Between the motor and the roller of a robot vacuum's main brush, one double gear has to bring the speed down 7 to 1 in two steps; 60,000 are made a year. It turns at about 1,790 rpm on a fixed 2 mm steel pin, between a 4.6 mm boss (the datum, z 0) and a 5.2 mm boss at z 7.1; the case's floor is at z −1.5. The motor's nylon pinion has 12 teeth of module 0.6, shifted by +0.3, at 19.8 mm from the pin and z 2.3 to 7.1. On the opposite side, 18.4 mm away, the roller's nylon gear has 28 unshifted teeth of module 0.8 from z −1.2 to 3.3. The roller's torque is 0.045 N m running and 0.2 in a jam, in a closed case that gets no service.

The two centre distances settle the teeth. At 19.8 mm and module 0.6 the large wheel has 54 teeth, shifted by −0.3 to match the pinion. At 18.4 mm and module 0.8 the small one has 18, enough to need no shift. The ratio is 4.5 × 28/18 = 7.

Both mates are nylon, so this gear is acetal, a pairing that runs well with little grease. It is injection moulded in one piece, with three pin gates on the web, evenly spaced near the hub, so that it shrinks round. Pockets on both sides thin it to a web and leave 1.4 mm under the small teeth, which avoids sink marks.

In a jam the small teeth carry 0.2 / 0.0112 = 18 N over 4.3 mm of width, about 17 MPa at the root.

The bore is 2.2 mm. The hub runs from z 0.2 to 6.9, which gives 0.4 mm of end play, and the large wheel starts at z 3.7, clear of the roller's gear by 0.4 mm.

The part in build123d (millimetres):

```python
"""Brush cluster gear. Its z 0 lies 3.3 mm below the datum, the end of the 4.6 mm boss."""

import math
from build123d import *

THIN = 1.8
DRAFT = 0.7
PLAY = 0.2  # running clearance of moulded bores
SHIFT, BACKLASH, GEAR_PIN = 0.3, 0.05, 2
PIN_SEAT = 3.3
BRUSH_STAGES = [(0.8, 18, 28), (0.6, 12, 54)]


def sin(a):
    return math.sin(math.radians(a))


def cos(a):
    return math.cos(math.radians(a))


def tan(a):
    return math.tan(math.radians(a))


def spun(point, angle, about=(0, 0)):
    u, v = point[0] - about[0], point[1] - about[1]
    return about[0] + u * cos(angle) - v * sin(angle), about[1] + u * sin(angle) + v * cos(angle)


def sketch(outline, grow=0.0):
    with BuildSketch() as plan:
        if isinstance(outline, list):
            Polygon(*outline, align=None)
        else:
            add(outline)
        if grow:
            offset(amount=grow, kind=Kind.INTERSECTION)
    return plan.sketch


def rise(outline, z0, z1, taper=DRAFT, grow=0.0):
    with BuildPart() as body:
        extrude(sketch(outline, grow), abs(z1 - z0), dir=(0, 0, 1))
        if taper:
            draft([f for f in body.faces() if abs(f.normal_at().Z) < 0.5], Plane.XY, taper)
        if z1 < z0:
            mirror(about=Plane.XY, mode=Mode.REPLACE)
    return Pos(0, 0, z0) * body.part


def turned(profile, a0=0, a1=360):
    """A profile of (r, z) about z, from one azimuth to another."""
    with BuildPart() as body:
        with BuildSketch(Plane.XZ.rotated((0, 0, a0 - 90))):
            add(sketch(profile))
        revolve(axis=Axis.Z, revolution_arc=a1 - a0)
    return body.part


def post(x, y, d, z0, z1, taper=DRAFT):
    return Pos(x, y) * turned([(0, z0), (d / 2, z0), (d / 2 - abs(z1 - z0) * tan(taper), z1), (0, z1)])


def rod(x, y, d, z0, z1):
    return post(x, y, d, z0, z1, 0)


def cut(*shapes):
    add(list(shapes), mode=Mode.SUBTRACT)


def teeth(module, count, shift=0.0):
    """Involute spur teeth of 20 degrees, one of them on +x."""
    pitch = module * count / 2
    base, tip, root = pitch * cos(20), pitch + module * (0.9 + shift), pitch - module * (1.25 - shift)
    involute = lambda r: math.tan(a := math.acos(min(base / r, 1))) - a
    half = lambda r: math.degrees((math.pi / 2 + 2 * shift * tan(20) - BACKLASH / module) / count + involute(pitch) - involute(r))
    foot, edges = base if base > root + 0.1 else root, []
    for k in range(count):
        at = lambda r, side, step=0: spun((r, 0), 360 * (k + step) / count + side * half(r))
        for side in (-1, 1):
            edges.append(Edge.make_three_point_arc(at(foot, side), at((foot + tip) / 2, side), at(tip, side)))
            edges += [Edge.make_line(at(root, side), at(foot, side))] if foot > root else []
        edges += [Edge.make_line(at(tip, -1), at(tip, 1)), Edge.make_line(at(root, 1), at(root, -1, 1))]
    return Face(Wire(edges))


def web(r0, r1, z0, z1):
    """A pocket that thins a gear to its web."""
    return turned([(r0, z0), (r1, z0), (r1 - 0.3, z1), (r0 + 0.3, z1)])


with BuildPart() as gear:
    add([rise(teeth(BRUSH_STAGES[1][0], BRUSH_STAGES[1][2], -SHIFT), 7, 10.2, 0), rise(teeth(*BRUSH_STAGES[0][:2]), THIN + 0.5, 7, 0)])
    cut(web(2.6, 13.6, 10.3, 8.8), web(2.6, 4.8, THIN + 0.4, 6.5), rod(0, 0, 7, THIN, PIN_SEAT + 0.2), rod(0, 0, GEAR_PIN + PLAY, 0, 12))

result = gear.part
```
